The head of a hand brace turns on a ring of balls, and this part holds that ring and keeps chips out of it. It sits on a 9.95 mm journal against a shoulder 12 mm in diameter; take the shoulder as datum. The turned corner there has a small radius.

Into it go a flat race, sixteen 3.175 mm balls on a 16.4 mm circle, and a second race. The races are 19.6 mm across and 1 mm thick. The quill that presses on the second race has a nose 19.6 mm in diameter and 2.6 mm long, then a body of 21.5 mm. The quill stands still; your part turns with the journal and must not touch it. Thrust is 400 N, in a dusty and sometimes damp place. 5,000 a year.

Thrust arrives on a 16.4 mm circle and leaves through a shoulder only 12 mm across, so the floor works as a bent plate. At 3 mm thick, with a lever of about 2.5 mm, it sees only a few tens of MPa. The hard races carry the balls, so the cup itself can be soft free-cutting steel, turned from bar in one chucking and nickel plated against damp.

The 19.9 mm bore lets the races drop in and centre. Outside I match the quill's 21.5 mm, which leaves a 0.8 mm wall that only has to keep dirt out. A length of 10.3 mm laps about 2 mm over the quill's nose and stops 0.5 mm short of its body, so the gap is a small labyrinth and nothing rubs. The 10 mm hole has a 0.5 mm chamfer to clear the radius in the journal's corner. The outer edge is rounded by 1 mm.

The model, in FreeCAD:

```python
"""Bearing cup."""

import FreeCAD as App
import Part
from FreeCAD import Vector

CUP_D = 21.5
CUP_L = 10.3
CUP_BORE = 19.9
CUP_FLOOR = 3
CUP_CHAMFER = 0.5
JOURNAL_D = 10

X = Vector(1, 0, 0)
origin = Vector(0, 0, 0)

cup = Part.makeCylinder(CUP_D / 2, CUP_L, origin, X)
cup = cup.makeFillet(1, [e for e in cup.Edges if abs(e.CenterOfMass.x) < 1e-6])

journal = Part.makeCylinder(JOURNAL_D / 2, CUP_FLOOR, origin, X)
bore = Part.makeCylinder(CUP_BORE / 2, CUP_L - CUP_FLOOR, Vector(CUP_FLOOR, 0, 0), X)
# clears the radius in the journal's corner
chamfer = Part.makeCone(JOURNAL_D / 2 + CUP_CHAMFER, JOURNAL_D / 2, CUP_CHAMFER, origin, X)

result = cup.cut(journal).cut(bore).cut(chamfer)
Part.show(result)
```
